- Shows the legally required data of an industrial robot: maker, type, serial number, year, mass, payload, supply.
- Needs room for ten lines of up to 18 characters, 4 mm high, read upright.
- Sits on the front of the robot's cast lower arm, on a flat painted area at least 110 mm wide and 400 mm high. No holes may be made there, because the wall carries the arm's bending.
- Fitters and cleaners brush past it with sleeves and cloths while the robot stands still.
- Must stay legible for the robot's life: dust, splashes, wiping with mild cleaners, 5 to 40 °C.
- 400 a year, each with its own serial number.

Ten lines at 8 mm pitch take 80 mm, and eighteen characters of 4 mm lettering need some 50 mm. A plate 62 mm wide and 94 mm high holds that with a margin, and sits well inside the flat area.

With no holes allowed it is glued, so it has none itself. At 0.8 mm it is stiff enough to handle and lie flat, and offers little edge to catch a sleeve. The corners are rounded to 2 mm for the same reason.

Aluminium 5052-H32 does not rust under a scratch, and a 10 µm anodised layer withstands wiping. The blank is laser-cut: a plain outline does not justify a punch at this number.

The ten lines are laser-marked black into the anodised layer before the plate is glued on; ink on top of the layer would wear off under the cloths. The laser's pulses are a few nanoseconds short, since longer ones turn the layer pale instead of black. Each plate is marked singly, with its own robot's serial number. The program draws the blank, because the marking has no depth and differs from plate to plate.

CAD program (CadQuery, mm):

```python
"""Rating plate, drawn blank: after anodising, its ten lines are laser-marked on the upper face, along x with y up."""

import cadquery as cq

RATING_W = 62
RATING_H = 94

result = (
    cq.Workplane("XY")
    .rect(RATING_W, RATING_H)
    .extrude(0.8)
    .edges("|Z")
    .fillet(2)
)
```
